A drone that flies with a light payload needs ballast in its nose, in steps the crew can lift out by hand. Each step must replace about 0.7 kg of payload carried 290 mm ahead of the balance point. The ballast sits 776 mm ahead of it. Six equal pieces make a full set, which comes to 1,200 a year.

They stack on a shelf over two upright M5 studs, 48 mm apart across the nose. The studs stand 52 mm above the shelf, and the wing nuts on top need 7 mm. Measured from the stud line, a frame stands 28 mm behind. The nose is about 140 mm wide there and narrows to 80 mm at 33 mm ahead. The compartment can be damp.

Balance asks for 0.7 x 290 / 776 = 0.26 kg a piece. Six must share 45 mm of stud, so none may be thicker than 7.5 mm. Steel plate of 6.35 mm does it: a tapered outline, 112 mm wide at the back, 64 mm at the front and 58 mm long, weighs 0.25 kg. Six stack to 38 mm. Aluminium would need nearly three times the height.

The taper follows the nose and keeps clear of the frame by 1 mm. Holes of 6.5 mm drop easily over M5 studs, even with gloves on, and the nuts clamp out the play. Corners have a 4 mm radius. The plates are laser-cut, tumbled to take off the sharp edges that hands would meet, and zinc-plated against damp.

The part in CadQuery (millimetres):

```python
"""Trim plate. Stands in for a payload that the bay doesn't carry; the plates lift off their studs. y runs to the nose, and the stud line lies at y = 1743."""

import cadquery as cq

TRIM_T = 6.35
TRIM_EDGE = [(56, 1716), (32, 1774)]
TRIM_STUDS = [(24, 1743), (-24, 1743)]


result = (
    cq.Workplane("XY")
    .polyline(TRIM_EDGE + [(-x, y) for x, y in TRIM_EDGE[::-1]])
    .close()
    .extrude(TRIM_T)
    .edges("|Z")
    .fillet(4)
    .faces(">Z")
    .workplane(origin=(0, 0, 0))
    .pushPoints(TRIM_STUDS)
    .hole(2 * 3.25)
)
```
